Design the link between waist and upper arm of a robot arm; 800 a year, indoors. Datum: waist axis at the mounting plane; x forward, y left, z up, mm.

- Waist reducer: flange Ø110 at z 180, spigot Ø70 by 3, twelve M4 on Ø102. Wires rise through it in a sleeve, whose collar, Ø44 by 3, lies on the spigot. The fixed column, Ø184, ends at z 186; its lip seal runs on this link's underside at Ø182. A Ø20 stop dog enters from below at x −74.
- Upper arm: hub 133 wide, R60, turning about x 85, z 320, from −65° to 150° off upright. Its reducer seats at y 76 (body Ø86, eight M5 on Ø96), a support journal at y −76 (pilot Ø60, four M4 on Ø69).
- Motor: 60 square, 108 long, inward from y 76 at x −9, z 263, on a plate with three M4.
- Four Ø20 buffers, 8 high, with M6 studs, in pairs, stop the arm 85 and 75 from its axis, where its surface is about 40 from its middle line.
- A cover closes each side.
- The right side also takes an M4 earth lug and an M3 tie mount for the wires. Gauge pins set the encoders: Ø6 through the right side, 45 from the arm's axis, and Ø4 in the link's edge over the column.

Peak torque: 204 N m at the arm, 127 N m at the waist. The arm turns at up to 300° a second, with 5 kg as far as 0.66 m from its axis.

The arm is held from both sides, so the link is a fork on a round disc. It has to be hollow for the wires and the motor, and 800 a year pays for a metal mould. I choose A356, gravity die cast with sand cores for the inside and the fork, then milled and painted.

The cheeks' inner faces lie at y ±68, which leaves 1.5 mm beside the hub. The reducer and journal seats are milled to 8 mm thickness, enough thread for the M5 screws. The saddle has walls of 5 mm, the disc of 5 to 7 mm. The motor lies in the hollow saddle, through a window in the left cheek.

The disc's underside is at z 188, 2 mm over the column. Two cast anvils carry the buffers: 204 N m gives 2.4 kN at 85 mm and 2.7 kN at 75 mm, shared by each pair. That is only the drive's push. At full speed the 5 kg alone bring 30 J, and buffers that give 4 mm take them up at 7.5 kN on average, three times as much, with the arm's own mass, the drive's push and the spin of motor and wave generator, a hundred times as fast as the arm, still to add. The anvils and the 5 mm saddle aren't proved for that: before the mould is cut, they must be worked out for a full-speed stop with the whole arm's mass, that spin and the drive's push, and thickened where they fall short. A solid boss surrounds the dog's hole. The rims stand at y ±84 for the covers.

The part in CadQuery (millimetres):

```python
"""Shoulder."""

from math import acos, atan2, cos, degrees, dist, hypot, radians, sin
import cadquery as cq

J2_HEIGHT, J2_OFFSET = 320, 85
RANGE = {"J1": (-170, 170), "J2": (-65, 150), "J3": (-110, 146), "J4": (-190, 190), "J5": (-120, 120), "J6": (-360, 360)}
OVERRUN = 0.5  # degrees from a limit to its hard stop


def polar(radius, angle, centre=(0, 0)):
    return centre[0] + radius * cos(radians(angle)), centre[1] + radius * sin(radians(angle))


def bolt_circle(diameter, count, first=0):
    return [polar(diameter / 2, first + 360 * k / count) for k in range(count)]


def both_sides(*spots):
    return [(x, side * y) for x, y in spots for side in (1, -1)]


def waist(a, b, radius):
    """The hollow arc that joins the lobes a and b on the right of the way from a to b."""
    span, to_a, to_b = dist(a[:2], b[:2]), a[2] + radius, b[2] + radius
    angle = atan2(b[1] - a[1], b[0] - a[0]) - acos((span**2 + to_a**2 - to_b**2) / (2 * span * to_a))
    return (*polar(to_a, degrees(angle), a), -radius)


def waisted(a, b, radius):
    return [a, waist(a, b, radius), b, waist(b, a, radius)]


def oblong(x0, x1, y0, y1, radius):
    return [(x0 + radius, y0 + radius, radius), (x1 - radius, y0 + radius, radius), (x1 - radius, y1 - radius, radius), (x0 + radius, y1 - radius, radius)]


WALL = 5
STOCK = 1.5
CAST_RADIUS = 2
BOSS_RADIUS = 5.5
PITCH = {3: 0.5, 4: 0.7, 5: 0.8, 6: 1, 8: 1.25, 10: 1.5, 12: 1, 16: 1.5, 30: 1.5}
LEAD_IN = 0.5
BELT_SPAN = {"J1": 64.5, "J2": 110, "J3": 160, "J4": 68, "J5": 90}
HOLLOW = {"J1": (110, 8, 90, 34, 70, 38, 29, 24.5), "J4": (80, 7, 64, 32, 50, 25, 19, 21.5)}
SPIGOT_HEIGHT = 3
SLEEVE_COLLAR = 3
J1_FLANGE_HOLES = bolt_circle(102, 12, 15)
CUP = {"J2": (107, 86, 36, 58, 64), "J3": (93, 72, 28, 45, 52)}
CUP_HOLES = {"J2": bolt_circle(96, 8), "J3": bolt_circle(82, 8)}
JOURNALS = {"6809": (78, 4, 60, 9.5, 37, 4, bolt_circle(69, 4, 45)), "6805": (52, 3, 38, 6, 19, 3, bolt_circle(45, 4, 45))}
J1_STOP_RADIUS = 74
J1_DOG = 20
J1_DOG_GRIP = 0.04
J1_DOG_DEPTH = 16
BUFFER_STUD = 6
STUD_LENGTH = 8
GAUGE_RADIUS = 45
GAUGE_PIN = 6
SMALL_GAUGE_PIN = 4
GAUGE_DEPTH = 3
COLUMN_RADIUS = 92
J1_SEAT = 146
FORK_GAP = 68
CHEEK_SEAT = 76
CHEEK_RIM = 84
MOTOR_PLATE = [(-38, 0, 6.5), (-25, -25, 8), (41, -25, 8), (41, 25, 8), (-25, 25, 8)]
MOTOR_PLATE_HOLES = [(-38, 0), (41, 25), (41, -25)]
SLOT_TRAVEL = 3
MOTOR_WINDOW = oblong(-33, 33, -31.5, 31.5, 10)
DISC_UNDERSIDE, DISC_RIM, DISC_RISE, DISC_BOSS, SHOULDER_FLOOR = 188, 204, 46, 57, 194
J1_FLANGE_SEAT = J1_SEAT + HOLLOW["J1"][3]
J2_BELT_ANGLE = 31
SHOULDER_RADIUS = 68
LOBE_RADIUS = 52
J2_MOTOR = -BELT_SPAN["J2"]
SHOULDER_COVER = waisted((J2_MOTOR, 0, LOBE_RADIUS), (0, 0, SHOULDER_RADIUS), 220)
SHOULDER_COVER_HOLES = both_sides(polar(SHOULDER_RADIUS - 5, 70), polar(LOBE_RADIUS - 5, 90, (J2_MOTOR, 0)))
SHOULDER_WINDOW, SHOULDER_TIE = [(J2_MOTOR, 0, 39), (-82, -30, 15)], (-56, -14)
J2_AXIS = (J2_OFFSET, J2_HEIGHT)
J2_MOTOR_AXIS = polar(J2_MOTOR, J2_BELT_ANGLE, J2_AXIS)
SHOULDER_CHEEK = [(*J2_MOTOR_AXIS, LOBE_RADIUS), (-16, 208, 12), (22, 208, 12), (*J2_AXIS, SHOULDER_RADIUS),
                  waist((*J2_AXIS, SHOULDER_RADIUS), (*J2_MOTOR_AXIS, LOBE_RADIUS), 220)]
SADDLE = [(*J2_MOTOR_AXIS, 45), (-43, 204, 10), (44, 204, 10), (39, 246, 16)]
J2_STOPS = [(RANGE["J2"][0] - OVERRUN, (85, 48.5), oblong(70, 96, 47, 78, 4)), (RANGE["J2"][1] + OVERRUN, (75, -48.5), [(42, -86, 7), (82, -90, 7), (100, -64, 7), (82, -54, 7), (69, -54, 7)])]
J2_BUFFER_HOLES, J2_BUFFER_FLAT, ANVIL_HALF = both_sides((0, 12)), oblong(-11, 15, -36, 36, 10), 26
BOND_SCREW, BOND_SEAT, BONDS = 4, 20, {"shoulder": [(-44, -34)]}


def level(z):
    return cq.Plane((0, 0, z), (1, 0, 0), (0, 0, 1))


def side_view(y, at=(0, 0), angle=0):
    """The plane at y whose sketch axes are the link's x and z; its normal points to the right (-y)."""
    return cq.Plane((at[0], y, at[1]), (cos(radians(angle)), 0, sin(radians(angle))), (0, -1, 0))


def shifted(points, dx, dy=0):
    return [(x + dx, y + dy, *rest) for x, y, *rest in points]


def arcs_of(outline, inset=0):
    """Each arc of an outline as (centre, radius, first angle, last angle)."""
    arcs = [(x, y, r - inset) for x, y, r in outline]
    normals = [degrees(atan2(b[1] - a[1], b[0] - a[0]) - acos(round((a[2] - b[2]) / dist(a[:2], b[:2]), 12))) for a, b in zip(arcs, arcs[1:] + arcs[:1])]
    return [((x, y), r, first, first + (last - first) % 360 - 360 * (r < 0)) for (x, y, r), first, last in zip(arcs, normals[-1:] + normals, normals)]


def profile(outline, plane, height, inset=0):
    """An outline drawn at a height over the plane."""
    ends = [[polar(r, angle, centre) for angle in (first, (first + last) / 2, last)] for centre, r, first, last in arcs_of(outline, inset)]
    sketch = cq.Workplane(plane).workplane(offset=height).moveTo(*ends[0][0])
    for arc, following in zip(ends, ends[1:] + ends[:1]):
        sketch = sketch.threePointArc(arc[1], arc[2])
        if dist(arc[2], following[0]) > 1e-3:
            sketch = sketch.lineTo(*following[0])
    return sketch.close()


def tapered(outline, plane, rows):
    """A loft of one outline through rows (height over the plane, inset)."""
    return cq.Workplane(obj=cq.Solid.makeLoft([profile(outline, plane, height, inset).val() for height, inset in rows], True))


def prism(outline, plane, start, end, inset=0):
    return profile(outline, plane, start, inset).extrude(end - start)


def turned(points, plane=level(0)):
    """A solid of revolution about the plane's normal through points (diameter, height)."""
    section = cq.Plane(plane.origin, plane.xDir, plane.yDir * -1)
    return cq.Workplane(section).polyline([(d / 2, z) for d, z in points]).close().revolve(360, (0, 0, 0), (0, 1, 0))


def rounded(outline, plane, half, edge, inset=0):
    """An outline drawn to both sides, with its end edges rounded."""
    return prism(outline, plane, -half, half, inset).faces("|Y").edges().fillet(edge)


def holes(plane, spots, diameter, start, end):
    return cq.Workplane(plane).workplane(offset=start).pushPoints(spots).circle(diameter / 2).extrude(end - start)


def seat(plane, diameter, start, end):
    """A bored seat about the plane's origin, with a lead-in at its start."""
    lead = LEAD_IN if end > start else -LEAD_IN
    return turned([(0, start), (diameter + 2 * LEAD_IN, start), (diameter, start + lead), (diameter, end), (0, end)], plane)


def tapped(plane, spots, size, start, end):
    """Blind tapped holes, drilled three pitches deeper than the thread."""
    drilled = end + 3 * PITCH[size] * (1 if end > start else -1)
    return holes(plane, spots, size, start, end).union(holes(plane, spots, size - PITCH[size], start, drilled))


def tray(outline, screws, plane, floor, rim, wall=WALL):
    """The cast hollow under a cover, less the bosses of its screws."""
    out = 1 if rim > floor else -1
    top, rise = rim + out * (STOCK + 1), 0.5
    hollow = tapered(outline, plane, [(floor + out * STOCK, wall + rise), (top, wall)])
    hollow = hollow.faces(">Y" if out > 0 else "<Y").edges().fillet(CAST_RADIUS)
    for spot in screws:
        centre = cq.Plane(plane.toWorldCoords(spot), plane.xDir, plane.zDir)
        hollow = hollow.cut(turned([(0, floor), (2 * (BOSS_RADIUS + rise), floor), (2 * BOSS_RADIUS, top + out), (0, top + out)], centre))
    return hollow


ORIGIN = [(0, 0)]
J1_DOG_SEAT = cq.Plane((-J1_STOP_RADIUS, 0, DISC_UNDERSIDE), (1, 0, 0), (0, 0, -1))
GAUGES = {"shoulder": side_view(-COLUMN_RADIUS, (0, DISC_UNDERSIDE + 4))}


def fork_seats(link, joint, axis, motor, screws):
    """Reducer and motor seats in the left cheek, journal and gauge hole in the right. axis, motor and screws' plane lie in the link's middle."""
    flange, body = CUP[joint][:2]
    journal, _, pilot, _, _, screw, spots = JOURNALS["6809"]
    link = (
        link.cut(holes(axis, ORIGIN, flange + 2, -CHEEK_SEAT, -CHEEK_RIM))
        .cut(seat(axis, body, -CHEEK_SEAT, 1 - FORK_GAP))
        .cut(holes(axis, CUP_HOLES[joint], 5, -CHEEK_SEAT, -FORK_GAP))
        .cut(prism(MOTOR_PLATE, motor, -CHEEK_SEAT, -CHEEK_RIM, -SLOT_TRAVEL / 2))
        .cut(tapped(motor, MOTOR_PLATE_HOLES, 4, -CHEEK_SEAT, 2.5 - FORK_GAP))
        .cut(holes(axis, ORIGIN, journal + 2, CHEEK_SEAT, CHEEK_RIM))
        .cut(seat(axis, pilot, CHEEK_SEAT, FORK_GAP - 1))
        .cut(holes(axis, spots, screw, CHEEK_SEAT, FORK_GAP))
        .cut(holes(axis, [(GAUGE_RADIUS, 0)], GAUGE_PIN, CHEEK_RIM, FORK_GAP))
    )
    for side in (1, -1):
        link = link.cut(tapped(screws[0], screws[1], 3, side * CHEEK_RIM, side * (CHEEK_RIM - 7.5)))
    return link


def tie_seats(link, plane, spots, floor, gap):
    return link.cut(holes(plane, spots, 20, floor, floor + STOCK)).cut(holes(plane, spots, 3, floor, gap))


def bond_seats(link, plane, spots, floor, gap):
    """Bare spot faces and threads for the earth lugs."""
    return link.cut(holes(plane, spots, BOND_SEAT, floor, floor + STOCK)).cut(holes(plane, spots, BOND_SCREW, floor, gap))


J2_PLANE, J2_MOTOR_PLANE = side_view(0, J2_AXIS, J2_BELT_ANGLE), side_view(0, J2_MOTOR_AXIS, J2_BELT_ANGLE)


def arm_at(angle):
    """The side view of the upper arm's frame in the shoulder's."""
    return side_view(0, J2_AXIS, 90 - angle)


def buffer_seat(angle, x, z):
    """The plane of a buffer's seat, whose normal points to the arm's middle."""
    arm = arm_at(angle)
    return cq.Plane(arm.toWorldCoords((x, z)), arm.xDir, arm.yDir * (-1 if z > 0 else 1))


J2_BUFFER_SEATS = [buffer_seat(angle, x, z) for angle, (x, z), _ in J2_STOPS]


def meets_disc(edge):
    """Whether an edge is part of the line where the saddle comes out of the disc's cone."""
    middle = edge.positionAt(0.5)
    cone = DISC_RIM + DISC_RISE * (1 - hypot(middle.x, middle.y) / COLUMN_RADIUS)
    return edge.geomType() not in ("LINE", "CIRCLE") and abs(middle.z - cone) < 0.01


def shoulder_skin():
    under, boss = DISC_UNDERSIDE - STOCK, J1_FLANGE_SEAT - STOCK
    cheek = tapered(SHOULDER_CHEEK, side_view(0), [(FORK_GAP, -0.5), (CHEEK_RIM + STOCK, 0)])
    skin = turned([(0, boss - 3), (2 * DISC_BOSS, boss), (2 * DISC_BOSS, under - 2), (2 * COLUMN_RADIUS, under), (2 * COLUMN_RADIUS, DISC_RIM), (0, DISC_RIM + DISC_RISE)])
    skin = skin.edges("%CIRCLE").edges(">Z").fillet(6)
    skin = skin.union(rounded(SADDLE, side_view(0), FORK_GAP + 3, 6, -0.5))
    skin = skin.edges().filter(meets_disc).fillet(3)
    skin = skin.union(cheek).union(cheek.mirror("XZ"))
    for angle, _, anvil in J2_STOPS:
        skin = skin.union(rounded(anvil, arm_at(angle), ANVIL_HALF, CAST_RADIUS))
    return skin


def shoulder_room():
    angle, _, anvil = J2_STOPS[1]
    room = turned([(0, SHOULDER_FLOOR), (2 * COLUMN_RADIUS - 14, SHOULDER_FLOOR), (2 * COLUMN_RADIUS - 14, DISC_RIM - 2), (0, DISC_RIM + DISC_RISE - 5.5)])
    return (
        room.edges("%CIRCLE").fillet(CAST_RADIUS)
        .cut(holes(J1_DOG_SEAT, [(-2, 0)], J1_DOG + 16, 0, -DISC_RISE))
        .union(rounded(SADDLE, side_view(0), FORK_GAP - 1, 3, WALL - 0.5))
        .union(rounded(shifted(anvil, 0, -WALL), arm_at(angle), ANVIL_HALF - WALL, 1.5, WALL))
        .union(prism(MOTOR_WINDOW, J2_MOTOR_PLANE, 0, -CHEEK_RIM - 10))
        .union(prism(SHOULDER_WINDOW, J2_PLANE, 0, CHEEK_RIM + 10))
    )


def sleeve_seat(link, joint, plane, depth):
    """Pilot recess for a hollow reducer, the recess that shuts in the sleeve's collar, and the cable way; the plane's normal points into the link."""
    spigot, shaft, bore = HOLLOW[joint][4:7]
    return (
        link.cut(seat(plane, spigot, 0, SPIGOT_HEIGHT + 0.2))
        .cut(holes(plane, ORIGIN, shaft + 6, 0, SPIGOT_HEIGHT + SLEEVE_COLLAR))
        .cut(holes(plane, ORIGIN, bore + 2, 0, depth))
    )


shoulder = shoulder_skin().cut(shoulder_room())
for side in (1, -1):
    shoulder = shoulder.cut(tray(SHOULDER_COVER, SHOULDER_COVER_HOLES, J2_PLANE, side * CHEEK_SEAT, side * CHEEK_RIM))
for side in (1, -1):
    shoulder = shoulder.cut(prism(oblong(-90, 170, DISC_RIM + 5, 400, 1), side_view(0), side * CHEEK_RIM, side * (CHEEK_RIM + 3)))
shoulder = shoulder.cut(turned([(0, 170), (200, 170), (200, DISC_UNDERSIDE), (2 * DISC_BOSS - 2, DISC_UNDERSIDE), (2 * DISC_BOSS - 2, J1_FLANGE_SEAT), (0, J1_FLANGE_SEAT)]))
shoulder = sleeve_seat(shoulder, "J1", level(J1_FLANGE_SEAT), SHOULDER_FLOOR + 2 - J1_FLANGE_SEAT)
shoulder = shoulder.cut(tapped(level(J1_FLANGE_SEAT), J1_FLANGE_HOLES, 4, 0, 9.5))
shoulder = shoulder.cut(seat(J1_DOG_SEAT, J1_DOG - J1_DOG_GRIP, 0, -J1_DOG_DEPTH))
for plane in J2_BUFFER_SEATS:
    shoulder = shoulder.cut(prism(J2_BUFFER_FLAT, plane, 0, 6))
    shoulder = shoulder.cut(holes(plane, J2_BUFFER_HOLES, BUFFER_STUD, 0, -STUD_LENGTH - 3))
shoulder = shoulder.cut(holes(GAUGES["shoulder"], ORIGIN, SMALL_GAUGE_PIN, 1, -GAUGE_DEPTH))
shoulder = fork_seats(shoulder, "J2", J2_PLANE, J2_MOTOR_PLANE, (J2_PLANE, SHOULDER_COVER_HOLES))
shoulder = tie_seats(shoulder, J2_PLANE, [SHOULDER_TIE], CHEEK_SEAT, FORK_GAP)
shoulder = bond_seats(shoulder, J2_PLANE, BONDS["shoulder"], CHEEK_SEAT, FORK_GAP)

result = shoulder
```
